Design a three-inch propeller that turns clockwise seen from above and lifts a camera quadcopter of about 630 g together with three others.

- Diameter 75 mm, inside a guard of 40.6 mm radius. The guard's top is 6.5 mm above the face on which the hub rests.
- That face is 10 mm across. A ground pilot of 4.99 mm rises 4.8 mm from it and centres the propeller; an M5 thread continues above.
- A flanged lock nut, 10.4 mm across, clamps the hub from above. It needs a hub 6 mm high.
- Speed up to 45,000 rpm, where 5.8 N of thrust is wanted for about 0.042 N·m.
- It should run smoothly, because the craft films.
- Propellers are the first thing to break, so a replacement must be cheap.
- 600 a year for new craft, with spares on top.

At 45,000 rpm each blade pulls outward with an estimated 180 N, so the root decides the section. Polycarbonate is tough and moulds in one shot with the hub. A mould also keeps blades alike and spares cheap.

There are three blades. They thicken from 0.8 mm at the tip to 2.4 mm at 6 mm radius and swell into the hub. About 16 mm² at the root gives 180 / 16 = 11 MPa on average, with a peak estimated at 29 MPa, still to be tested.

The sections are cambered aerofoils with a round nose and a 0.4 mm trailing edge. Chord is greatest near mid-span, 13.6 mm at 19 mm radius, where the blade is set at about 20°. The tip corners are rounded.

The hub is 10.6 mm across and 6 mm high, with 0.6° of draft. Its bore is reamed to 5.0 mm after moulding, so it runs true on the pilot. The blade backs are moulded with stock and milled to the final section.

The part in build123d (millimetres):

```python
"""Propeller CW."""

from functools import cache
from math import hypot, radians, sqrt, tan
from build123d import *

PROP_D, HUB_D, HUB_H, HUB_BORE, HUB_DRAFT, BLADES, TRAILING_EDGE, TIP_CORNERS = 75, 10.6, 6, 5, 0.6, 3, 0.4, (1.5, 3)
BLADE = [(3, 3.7, -3.7, 4.5, 1.3, 3.4, 0), (6, 3.9, -3.9, 4.8, 1.1, 2.4, 0.2), (9, 4.9, -4.8, 5.1, 0.8, 1.7, 0.4), (13, 5.9, -5.9, 5.3, 0.6, 1.4, 0.6), (19, 6.3, -6.5, 5.2, 0.6, 1.2, 0.6),
         (26, 5.8, -6.1, 4.9, 0.8, 1.0, 0.5), (33, 4.9, -5.2, 4.4, 1.2, 0.9, 0.4), (38.5, 4.0, -4.3, 3.9, 1.5, 0.8, 0.3)]
UP = (Align.CENTER, Align.CENTER, Align.MIN)


def rounded(corners):
    """A face through corners (x, y) or (x, y, radius)."""
    face = Face(Wire.make_polygon([c[:2] for c in corners]))
    face = face if face.normal_at().Z > 0 else -face
    for x, y, r in (c for c in corners if len(c) > 2 and c[2]):
        face = face.fillet_2d(r, [face.vertices().sort_by_distance((x, y, 0))[0]])
    return face


def corners_near(sketch, points, reach):
    return [v for v in sketch.vertices() if any(abs(hypot(v.X - x, v.Y - y) - reach) < 0.01 for x, y in points)]


def turned(profile):
    """A solid of revolution about z from corners (radius, z)."""
    return Solid.revolve(Plane.XZ * rounded(profile), 360, Axis.Z)


def mean_line(station, u):
    """The point of a station's mean line at u, from 0 on the leading edge to 1 on the trailing edge."""
    r, lead, trail, lead_z, trail_z, _, camber = station
    return Vector(r, lead + (trail - lead) * u, lead_z + (trail_z - lead_z) * u + 4 * camber * u * (1 - u))


def blade_depth(station, u):
    """The NACA four-digit thickness, measured upright: a round nose, and a thin land at the tail."""
    _, lead, trail, lead_z, trail_z, thick, _ = station
    return 10 * thick * hypot(1, (lead_z - trail_z) / (lead - trail)) * (0.2969 * sqrt(u) - 0.126 * u - 0.3516 * u ** 2 + 0.2843 * u ** 3 - 0.1036 * u ** 4) + TRAILING_EDGE * u ** 2


def blade_section(station, stock=None):
    """An aerofoil, from the tail along the face, round the nose and over the back. stock(station, u) is what the back carries until it is finished."""
    steps = [k / 6 for k in range(-6, 7)]
    lift = lambda s: blade_depth(station, s * s) / 2 + (stock(station, s * s) if stock else 0) if s > 0 else -blade_depth(station, s * s) / 2
    points = [mean_line(station, s * s) + Vector(0, 0, lift(s)) for s in steps]
    return Face(Wire([Edge.make_spline(points, parameters=steps), Edge.make_line(points[-1], points[0])]))


@cache
def unbored_propeller(stock=None):
    """The blades swell toward the root, where each pulls 180 N at 45,000 rpm on 16 mm2; the peak stress is estimated at 29 MPa, about half of PC's short-term yield stress; under repeated load PC bears less."""
    tip, lead, trail = BLADE[-1][:3]
    with BuildSketch() as plan:
        add(rounded([(0, trail - 10), (tip, trail - 0.1), (tip, lead + 0.1), (0, lead + 10)]))
        add(Rot(0, 0, 180) * Circle(PROP_D / 2, mode=Mode.PRIVATE), mode=Mode.INTERSECT)
        for side, radius in zip((0, -1), TIP_CORNERS):
            fillet(ShapeList(corners_near(plan, [(0, 0)], PROP_D / 2)).sort_by(Axis.Y)[side], radius)
    with BuildPart() as blade:
        loft([blade_section(s, stock) for s in BLADE])
        extrude(plan.sketch, 2 * HUB_H, both=True, mode=Mode.INTERSECT)
    with BuildPart() as part:
        Cone(HUB_D / 2, HUB_D / 2 - HUB_H * tan(radians(HUB_DRAFT)), HUB_H, rotation=(0, 0, 60), align=UP)
        with PolarLocations(0, BLADES):
            add(blade.part)
    return part.part


def hub_bore(d, top):
    return turned([(0, 0), (HUB_BORE / 2 + 0.3, 0), (d / 2, (HUB_BORE - d) / 2 + 0.3), (d / 2, top), (0, top)])


@cache
def make_propeller_ccw():
    with BuildPart() as part:
        add(unbored_propeller())
        add(hub_bore(HUB_BORE, HUB_H), mode=Mode.SUBTRACT)
    return part.part


with BuildPart() as part:
    add(mirror(make_propeller_ccw(), Plane.XZ, mode=Mode.PRIVATE))

result = part.part
```
